A disinfection robot of 140 kg stands on swivel casters beside a narrow welded tub. This part carries one rear caster out from the tub's wall. Measure from the caster's swivel axis.

- Caster: top plate 70 x 70 mm, four 6.6 mm holes on a 56 mm square, bolted up from below.
- Tub wall: 3 mm steel, its flat outer face 113 mm from the axis. The flat runs from a fold, 59 mm toward the robot's middle, to a bulkhead 68 mm the other way.
- Above: two upright 3 mm gussets stand on the part, at 0 and 14 mm toward the fold. They run 148 mm out from the wall and meet a shelf 58 mm above the caster's face.
- Load: a door sill taken at speed knocks the caster with an estimated 2.5 kN upward and 1.2 kN backward.
- Indoors, wet cleaning.
- 800 a year, for both sides of the robot.

The upward knock bends the root with 2.5 kN x 113 mm = 283 N m. A 6 mm plate 123 mm wide would see 383 MPa alone, above the 235 MPa of S235, so the gussets and shelf have to work with it as a box. The plate is their floor, and it must weld well to them and to the wall, hence plain S235, laser-cut and flat.

The outer end is 70 mm wide, like the caster. Over the last 50 mm the plate flares to 123 mm, ending 2 mm short of fold and bulkhead. The backward knock, 136 N m, then reaches the thin wall at its two stiff lines, with about 1.1 kN at each. A straight 70 mm root would put 1.9 kN into open sheet.

Four M6 threads in the plate take the caster's screws, so no nuts are needed beside the gussets, under the shelf. The plate is flat, so turning it over gives the other side's part. It is powder coated after welding, with the four threads plugged.

CAD program (FreeCAD, mm):

```python
"""Rear outrigger."""

import FreeCAD as App
import Part
from FreeCAD import Vector

SIDES = (1, -1)
PLATE = 6
NECK_X = 75
NECK_Y = 245
END_Y = 372
ROOT_INSET = 2
ROOT_FLARE = 50
REAR_CASTER = (188, 304)
CASTER_PLATE = 70
CASTER_HOLES = 56


def four(x, y, about=(0, 0)):
    return [(about[0] + a * x, about[1] + b * y) for a in SIDES for b in SIDES]


CASTER_SCREWS = four(CASTER_HOLES / 2, CASTER_HOLES / 2)


def bore(points, z, diameter, reach=8):
    """Upright holes that reach so far up and down from a height."""
    return [Part.makeCylinder(diameter / 2, 2 * reach, Vector(x, y, z - reach)) for x, y in points]


def caster_pad(x, y):
    """Its root spans the wall from the fold to the bulkhead, which take a knock on the caster."""
    half, root = CASTER_PLATE / 2, NECK_X - x
    fold, end = NECK_Y + ROOT_INSET - abs(y), END_Y - ROOT_INSET - abs(y)
    outline = [(root, fold), (root + ROOT_FLARE, -half), (half, -half), (half, half), (root + ROOT_FLARE, half), (root, end), (root, fold)]
    pad = Part.Face(Part.makePolygon([Vector(px, py, 0) for px, py in outline])).extrude(Vector(0, 0, PLATE))
    corners = [e for e in pad.Edges if e.BoundBox.ZLength > PLATE / 2 and e.CenterOfMass.x > root + 1]
    pad = pad.makeFillet(3, corners)
    return pad.cut(bore(CASTER_SCREWS, 0, 6))


result = caster_pad(*REAR_CASTER)
Part.show(result)
```
